Needed: the conductor between a fixed coil and the drive end of a vacuum capacitor in an RF matching box. It carries 22.4 A at 13.56 MHz and sits at 3.2 kV peak.

Datum: centre of the capacitor's end face, with x outwards along its shaft, y up from the base and z towards the coil.
- Capacitor end: 60 mm across, four M4 threads on a 44 mm circle, on the y and z axes. A 16 mm boss round the shaft stands 8 mm out.
- An insulating plate, 64 mm wide and reaching 32 mm up, is screwed on over the joint.
- Coil: flat end with an M4 eye at (-13.5, 41, 37.5), laid on and screwed from above; nothing can be held underneath. The coil weighs 0.24 kg.
- Support: an insulating post with its top face at (11, -6, 84) and an M5 thread in it.
- Loss in the part below 3 W.
- Air up to 60 °C. Yearly number: 400.

This strap is both a conductor and the bracket for one end of the coil. It is 1.5 mm copper, laser cut, folded and silver plated.

The current path is short and wide: a 56 mm disc on the capacitor, a 22 mm arm, then a 20 mm branch up to the coil. At 13.56 MHz copper has about 0.95 milliohm per square of surface. Some 60 mm of 20 mm strip is three squares, so the loss is about 22.4² × 0.0029 = 1.5 W even if one face carries everything.

The arm runs on past the branch to the post. That stretch carries no current; it keeps the coil's weight from bending the strap about the capacitor's end. Its tab folds outwards, the coil's tab inwards.

A 20 mm bore clears the boss by 2 mm. The coil tab is pierced for an M4 press nut, since the screw comes from above and 1.5 mm sheet would hold only two threads.

CAD program (CadQuery, mm):

```python
"""Tune strap."""

import math

import cadquery as cq

X, Y = cq.Vector(1, 0, 0), cq.Vector(0, 1, 0)
CLEAR = {2: 2.4, 3: 3.4, 4: 4.5, 5: 5.5, 6: 6.6}
CLINCH_HOLE = {3: 4.2, 4: 5.4, 5: 6.4}
SHEET = 2
LOAD_Z, TUNE_Z = 242, 79
DRIVE_X = 180
POST = (184.5, 163)
AXIS_Y = 48
CAP_PCD = 44
TUNE_PLATE = (64, 10)
PLATE_BORE = 20
STRAP = 1.5
STRAP_DISC = 56
TAB = 20
TUNE_END = DRIVE_X - TUNE_PLATE[1] / 2 - STRAP
TUBE_WALL = 1
COIL_R = 30
COIL_PITCH = 14
COIL_TURNS = 6
COIL_TAIL = 52
COIL_EYE = 8
COIL = cq.Vector(76, 60, (LOAD_Z + TUNE_Z) / 2)
COIL_OUT = COIL + cq.Vector(COIL_PITCH * COIL_TURNS, COIL_R, COIL_EYE - COIL_TAIL)
POST_HIGH = 40


def fold(edge, out, up, length, height, t):
    """A bend at an inside radius of one thickness, and its leg; edge is the middle of the sharp outside corner."""
    k = math.sqrt(0.5)
    return (
        cq.Workplane(cq.Plane(origin=edge, xDir=out, normal=out.cross(up)))
        .moveTo(-2 * t, 0)
        .threePointArc((-2 * t + 2 * t * k, 2 * t - 2 * t * k), (0, 2 * t))
        .lineTo(0, height)
        .lineTo(-t, height)
        .lineTo(-t, 2 * t)
        .threePointArc((-2 * t + t * k, 2 * t - t * k), (-2 * t, t))
        .close()
        .extrude(length / 2, both=True)
    )


def around(size):
    return -size / 2, size / 2


CAP_HOLD = [(s, 0) for s in around(CAP_PCD)]  # on the y axis: these clamp the strap metal to metal, clear of the plastic
CAP_LAP = [(0, s) for s in around(CAP_PCD)]  # on the z axis: these hold the capacitor to its plate, through the strap


def strap_web(*arms):
    """A disc for a capacitor's end, with rectangular arms given as (y from, y to), (z from, z to)."""
    web = cq.Workplane("YZ").circle(STRAP_DISC / 2).extrude(STRAP)
    for y, z in arms:
        web = web.union(
            cq.Workplane("YZ")
            .moveTo(y[0], z[0])
            .rect(y[1] - y[0], z[1] - z[0], centered=False)
            .extrude(STRAP)
        )
    return web.cut(
        cq.Workplane("YZ").pushPoints(CAP_HOLD + CAP_LAP).circle(CLEAR[4] / 2).extrude(STRAP)
    )


def strap_tab(eye, out, hole):
    """A tab at the end of an arm, folded toward its screw."""
    x, y, z = eye.toTuple()
    back, up = (0, X) if x > 0 else (STRAP, -X)
    tab = fold((back, y, z), out, up, TAB, abs(x - back) + 7, STRAP)
    return tab.cut(
        cq.Workplane("XZ", origin=(x, y, z)).circle(hole / 2).extrude(STRAP, both=True)
    )


TUNE_STRAP_AT = cq.Vector(TUNE_END, AXIS_Y, TUNE_Z)
POST_TOP = cq.Vector(POST[0], SHEET + POST_HIGH, POST[1])

coil, post = COIL_OUT - Y * TUBE_WALL - TUNE_STRAP_AT, POST_TOP - TUNE_STRAP_AT

# the side arms stop where their bends begin
strap = (
    strap_web(
        ((0, 22), (0, post.z + TAB / 2)),
        ((0, coil.y - 2 * STRAP), (coil.z - TAB / 2, coil.z + TAB / 2)),
        ((post.y + 2 * STRAP, 0), (post.z - TAB / 2, post.z + TAB / 2)),
    )
    .cut(cq.Workplane("YZ").circle(PLATE_BORE / 2).extrude(STRAP))
    .union(strap_tab(coil, Y, CLINCH_HOLE[4]))
    .union(strap_tab(post, -Y, CLEAR[5]))
)

result = strap
```
